Please design the upright web of a swept wing spar. Two go into each drone, 200 a year. It holds two carbon caps apart, each 10 wide and 1 mm thick and bonded under a skin. At the root 45 N m must pass from the spar into a joiner socket.

Distances run along the web from its root end. The web is 915 mm long. The room between the caps falls from about 34 mm there to 12 mm at the tip. A shoe at the root grips a plate 3 mm thick. The socket, an 18 mm tube, crosses at 134 mm, at 24.7 degrees to the web's length.

Eight ribs come down from above, turned 24.7 degrees from square. Six are 2 mm thick, at 85, 381, 488, 596, 700 and 805 mm. Two are 3 mm thick, at 177 and 288 mm. Each is open below its mid-height. A thin light cable must cross the web near the tip. The wing gets warm in the sun.

The caps carry the bending, and the web has to keep them apart and carry shear. Birch plywood does both at low weight. I cut it by laser, 3 mm thick to suit the shoe, with straight edges that follow the tapering room.

The tube crosses at a shallow angle, so its hole is a long oval: 18.2 mm high and about 50 mm long, including the shift over the web's thickness. The tube is bonded in it and in that way takes load from the web. This is the weakest place, with only a few millimetres of wood above and below the hole.

Each rib has a slot from the top edge down to mid-height. The slots are 3.8 mm wide for 2 mm ribs and 4.9 mm for 3 mm ribs, because the ribs cross at an angle.

Outboard, where the bending is small, six windows 44 mm long save weight. Their height falls from 11 to 8 mm with the web. The last one passes the cable.

The model, in CadQuery:

```python
"""Spar web. The joiner socket is bonded through it, between the caps, and its root sits in a shoe on the root rib: these two, 122 mm apart along the span, take the wing's moment, about 370 N each at 45 N m."""

import math
import cadquery as cq

UP, DOWN = 1, -1
STATIONS = (0.02, 0.08, 0.18, 0.32, 0.5, 0.7, 0.87)
BODY_LINES = [
    (0, 15, 612, (18, 41.5, 63, 71.5, 61, 39, 17.5), (13, 25, 34, 39, 37, 29, 17.5)),
    (30, 25, 612, (16, 36.5, 57, 65.5, 57, 37.5, 17), (12, 23.5, 32.5, 37.5, 36, 29, 17.5)),
    (60, 51, 609, (12, 27, 42, 51, 49.5, 33.5, 15), (9.5, 19, 28, 33, 33, 29, 17.5)),
    (100, 101, 600, (9, 19.5, 30, 37.5, 38, 27, 12), (7.5, 14.5, 21, 26.5, 31, 29, 18.5)),
    (150, 158, 591, (8, 16.5, 24, 28, 27, 19, 9), (6.5, 12.5, 18, 22, 27.5, 26.5, 17)),
    (222, 213, 578, (7.5, 15, 20.5, 22, 19.5, 13.5, 7), (6.5, 12, 16.5, 18.5, 17, 12, 6)),
]  # the belly stays full under the parachute bay
ROOT_X, POD_END = BODY_LINES[-1][0], BODY_LINES[0][2]
POD_RISE = [(370, 0), (420, 2.5), (480, 16), (540, 35.5), (580, 49), (POD_END, 58.5)]  # y, height of the motor pod over the spine
POD_WIDTH, POD_FULLNESS = 32, 2.8
WING_LINES = [(ROOT_X, 213, 0, 578, 0, 1), (492, 350, 1, 591, 2, 0.66), (1078, 648, 6, 794, 15, 0.4)]
KINK_X = WING_LINES[1][0]
SKIN = 0.8
SEAM = 0.08  # half of the bond line between two skins
GLUE = 0.15  # bond line between a skin and what lies in it
UNDER = SKIN + GLUE  # depth at which frames and ledges begin
PLY, THICK_PLY = 2, 3
SLIP = 0.2  # play of a bonded tube or tab in a cut hole
SPAR_Y = 352
SPAR_TUBE = (18, 16.1)
JOINER_REACH = 170
SPAR_LINE = ((228.5, 296), (1059.8, 678))
CAP = (10, 1)
WING_RIB_X = {"A": 306, "B": 575, "C": 672, "D": 770, "E": 865, "F": 960}


def curve(knots, values, start=None, end=None):
    """The cubic spline through values, as a function; start and end are its slopes there, or None for a free end."""
    n, h = len(knots) - 1, [b - a for a, b in zip(knots, knots[1:])]
    rate = [(b - a) / d for a, b, d in zip(values, values[1:], h)]
    rows = [[0, 2, 1, 3 * rate[0]] if start is None else [0, 1, 0, start]]
    rows += [[h[i], 2 * (h[i - 1] + h[i]), h[i - 1], 3 * (h[i] * rate[i - 1] + h[i - 1] * rate[i])] for i in range(1, n)]
    rows += [[1, 2, 0, 3 * rate[-1]] if end is None else [0, 1, 0, end]]
    for above, row in zip(rows, rows[1:]):
        f = row[0] / above[1]
        row[1], row[3] = row[1] - f * above[2], row[3] - f * above[3]
    slope = [0] * (n + 2)
    for i in range(n, -1, -1):
        slope[i] = (rows[i][3] - rows[i][2] * slope[i + 1]) / rows[i][1]

    def value(at):
        i = min(max(sum(knot <= at for knot in knots) - 1, 0), n - 1)
        t = (at - knots[i]) / h[i]
        return values[i] + h[i] * t * (slope[i] + t * (3 * rate[i] - 2 * slope[i] - slope[i + 1] + t * (slope[i] + slope[i + 1] - 2 * rate[i])))

    return value


def steps(a, b, count):
    return [a + (b - a) * k / count for k in range(count + 1)]


def across(column, end=None):
    return curve([row[0] for row in BODY_LINES], [column(row) for row in BODY_LINES], 0, end)


SWEEP = (WING_LINES[1][1] - WING_LINES[0][1]) / (KINK_X - ROOT_X)
BODY_FRONT, BODY_REAR = across(lambda row: row[1], SWEEP), across(lambda row: row[2])
BODY_HEIGHTS = {side: [across(lambda row: row[3 if side == UP else 4][k]) for k in range(len(STATIONS))] for side in (UP, DOWN)}
POD = curve(*zip(*POD_RISE), 0)


def aerofoil(x, side):
    """Leading edge, trailing edge (y, z each) and half thickness over the root of the chord fraction, at x."""
    if x <= ROOT_X:
        edges, heights = (BODY_FRONT(x), 0, BODY_REAR(x), 0), [h(x) for h in BODY_HEIGHTS[side]]
    else:
        a, b = WING_LINES[:2] if x <= KINK_X else WING_LINES[1:]
        *edges, size = (u + (v - u) * (x - a[0]) / (b[0] - a[0]) for u, v in zip(a[1:], b[1:]))
        heights = [size * h for h in BODY_LINES[-1][3 if side == UP else 4]]
    return *edges, curve([0, *map(math.sqrt, STATIONS), 1], [SEAM, *heights, SEAM + SKIN])


def surface(x, t, side):
    """The outside at x, where t runs from 0 at the leading edge to 1 at the trailing edge."""
    y0, z0, y1, z1, half = aerofoil(abs(x), side)
    y = y0 + (y1 - y0) * t * t
    pod = POD(y) * math.exp(-abs(x / POD_WIDTH) ** POD_FULLNESS) if side == UP and y > POD_RISE[0][0] else 0
    return cq.Vector(x, y, z0 + (z1 - z0) * t * t + side * half(t) + pod)


def inward(x, t, side, depth):
    """The point that lies depth under the outside."""
    span, chord = surface(x + 0.01, t, side) - surface(x - 0.01, t, side), surface(x, t + 1e-4, side) - surface(x, t - 1e-4, side)
    return surface(x, t, side) - span.cross(chord).normalized() * (side * depth)


def height(x, y, side=UP, depth=0.0):
    """z of the outside over (x, y), or of the surface that lies depth under it."""
    u, v = x, y
    for _ in range(6 if depth else 1):
        y0, _, y1, _, _ = aerofoil(abs(u), side)
        point = inward(u, math.sqrt(max(v - y0, 0) / (y1 - y0)), side, depth)
        u, v = u + x - point.x, v + y - point.y
    return point.z


def mid_height(x, y):
    return (height(x, y, UP) + height(x, y, DOWN)) / 2


SPAR_WAY = (cq.Vector(SPAR_LINE[1]) - cq.Vector(SPAR_LINE[0])).normalized()


def spar_y(x):
    (x0, y0), (x1, y1) = SPAR_LINE
    return y0 + (y1 - y0) * (x - x0) / (x1 - x0)


def standing(a, b):
    """The place of an upright plate on the line from a to b in plan: its x runs along that line, its y is up."""
    way = (cq.Vector(b) - cq.Vector(a)).normalized()
    return cq.Plane(cq.Vector(a), way, way.cross(cq.Vector(0, 0, 1)))


def between_skins(a, b, thickness, depth, marks):
    """The outline of that plate, depth under both skins."""
    place = standing(a, b)

    def level(u, side):
        points = [place.toWorldCoords((u, 0, w)) for w in (-thickness / 2, thickness / 2)]
        return side * min(side * height(p.x, p.y, side, depth) for p in points)

    top, bottom = ([(u, level(u, side)) for u in marks] for side in (UP, DOWN))
    return bottom + top[::-1]


SOCKET_RIB_X, KINK_RIB_X = ROOT_X + JOINER_REACH - THICK_PLY, KINK_X - THICK_PLY / 2
RIBS = {**dict.fromkeys(WING_RIB_X.values(), PLY), SOCKET_RIB_X: THICK_PLY, KINK_RIB_X: THICK_PLY}  # x and thickness of the ribs that cross the spar
SPAR_STEPS = [*steps(SPAR_LINE[0][0], KINK_X, 6), *steps(KINK_X, SPAR_LINE[1][0], 10)[1:]]
SPAR_WINDOWS = [(x, round(14 - x / 160)) for x in (532, 623, 721, 817, 912, 1008)]  # x, height


def lap(own, other, way):
    """Width of the slot in a plate of thickness own for another that crosses it; way is the swept one's direction."""
    return (other + own * way.y) / way.x + SLIP


def along(x):
    return (x - SPAR_STEPS[0]) / SPAR_WAY.x


radius, skew = (SPAR_TUBE[0] + SLIP) / 2, THICK_PLY * SPAR_WAY.x / SPAR_WAY.y

part = (
    cq.Workplane("XY", origin=(0, 0, -THICK_PLY / 2))
    .polyline(between_skins(*SPAR_LINE, THICK_PLY, UNDER + CAP[1] + GLUE, [along(x) for x in SPAR_STEPS]))
    .close()
    .extrude(THICK_PLY)
)

# the tube crosses the web at a slant
tube_hole = (
    cq.Workplane("XY", origin=((SPAR_Y - SPAR_LINE[0][1]) / SPAR_WAY.y, 0, -THICK_PLY / 2))
    .moveTo(-skew / 2, radius)
    .ellipseArc(radius / SPAR_WAY.y, radius, 90, 270)
    .lineTo(skew / 2, -radius)
    .ellipseArc(radius / SPAR_WAY.y, radius, -90, 90)
    .close()
    .extrude(THICK_PLY)
)
part = part.cut(tube_hole)

for x, thickness in RIBS.items():
    slot = cq.Workplane("XY", origin=(along(x), mid_height(x, spar_y(x)), 0)).box(
        lap(THICK_PLY, thickness, SPAR_WAY), 40, THICK_PLY, centered=(True, False, True)
    )
    part = part.cut(slot)

for x, high in SPAR_WINDOWS:
    window = (
        cq.Workplane("XY", origin=(along(x), mid_height(x, spar_y(x)), -THICK_PLY / 2))
        .slot2D(44, high)
        .extrude(THICK_PLY)
    )
    part = part.cut(window)

result = part
```
